Needed 50,000 times a year, this is the last gear of a toy's drive and also half of its slip clutch: it turns the axle until about 0.09 N m, then must ride over and ratchet without harm when a child holds the toy. It sits on a 7.8 mm nylon sleeve whose 15 mm flange has six notches, 1.3 mm deep with flanks 50 degrees from the axis, and a spring of 10 mm outside and 8.6 mm inside diameter pushes it against that flange with 7.4 to 8.1 N. Taking the notched face as zero, the nylon pinion that drives it lies 16.8 mm off the axis, with 12 teeth of module 0.8 and profile shift 0.25, and extends from -0.2 to 6.0 mm.

A centre distance of 16.8 mm at module 0.8 leaves 30 teeth, with a shift of -0.25 to suit the pinion. Acetal slides well on the nylon of sleeve, flange and pinion, which matters in a part that slips.

Six dogs, 1.2 mm high, stand on one face between radii of 4.8 and 7.3 mm. They stop 0.1 mm short of the notches' floors, so the flanks carry the load. The gear is 4 mm wide. Riding over the dogs it moves 1.2 mm to 5.2, still inside the pinion's 6.0, so the teeth stay in mesh. The tooth force is 0.09 / 0.012 = 7.5 N.

The bore is 8 mm, free on the sleeve. On the spring's side a ring 2 mm deep is cored out between hub and rim. That evens the walls against sink, and the hub left inside it, 11.2 mm across, gives the spring its seat.

CAD program (build123d, mm):

```python
"""Output gear."""

import math
from build123d import *

PLAY = 0.2                      # running clearance between moulded pieces
COARSE = 0.8
BACKLASH = 0.16
OUTPUT_TEETH = 30
SECOND_SHIFT = 0.25
OUTPUT_WIDE = 4
SLEEVE = 7.8
DOGS, DOG_HIGH, DOG_TIP, DOG_FLANK, DOG_R = 6, 1.2, 1.2, 50, (4.8, 7.3)
SPRING_D = 10


def polar(radius, degrees):
    return radius * math.cos(math.radians(degrees)), radius * math.sin(math.radians(degrees))


def teeth(module, count, shift=0, phase=0):
    """An involute gear of 20 degrees, with a tooth at this angle."""
    pressure = math.radians(20)
    pitch = module * count / 2
    base, tip, root = pitch * math.cos(pressure), pitch + module * (0.95 + shift), pitch - module * (1.25 - shift)
    thick = module * (math.pi / 2 + 2 * shift * math.tan(pressure) - BACKLASH)

    def half(radius):
        roll = math.acos(min(base / radius, 1))
        return math.degrees(thick / (2 * pitch) + math.tan(pressure) - pressure - math.tan(roll) + roll)

    radii = [root + (tip - root) * k / 5 for k in range(6)]
    with BuildSketch() as gear:
        with BuildLine():
            for k in range(count):
                at, step = phase + k * 360 / count, 360 / count
                Spline(*[polar(r, at - half(r)) for r in radii])
                ThreePointArc(polar(tip, at - half(tip)), polar(tip, at), polar(tip, at + half(tip)))
                Spline(*[polar(r, at + half(r)) for r in radii[::-1]])
                ThreePointArc(polar(root, at + half(root)), polar(root, at + step / 2), polar(root, at + step - half(root)))
        make_face()
    return gear.sketch


def dogs(high, inner, outer):
    """The clutch's sloping dogs, hanging from z = 0."""
    run = math.tan(math.radians(DOG_FLANK))
    root = DOG_TIP / 2 + DOG_HIGH * run
    with BuildPart() as dog:
        with BuildSketch(Plane.YZ.offset(inner)):
            Polygon((-root, 0), (high * run - root, -high), (root - high * run, -high), (root, 0), align=None)
        extrude(amount=outer - inner)
    return [dog.part.rotate(Axis.Z, k * 360 / DOGS) for k in range(DOGS)]


wheel, clutch = teeth(COARSE, OUTPUT_TEETH, -SECOND_SHIFT, 180 / OUTPUT_TEETH), dogs(DOG_HIGH, *DOG_R)
with BuildPart() as gear:
    extrude(wheel, OUTPUT_WIDE, dir=(0, 0, 1))
    add(clutch)
    with BuildSketch(Plane.XY.offset(OUTPUT_WIDE / 2)):
        Circle(COARSE * OUTPUT_TEETH / 2 - 3.2)
        Circle(SPRING_D / 2 + 0.6, mode=Mode.SUBTRACT)
    extrude(amount=OUTPUT_WIDE, mode=Mode.SUBTRACT)
    Cylinder((SLEEVE + PLAY) / 2, 4 * OUTPUT_WIDE, mode=Mode.SUBTRACT)

result = gear.part
```
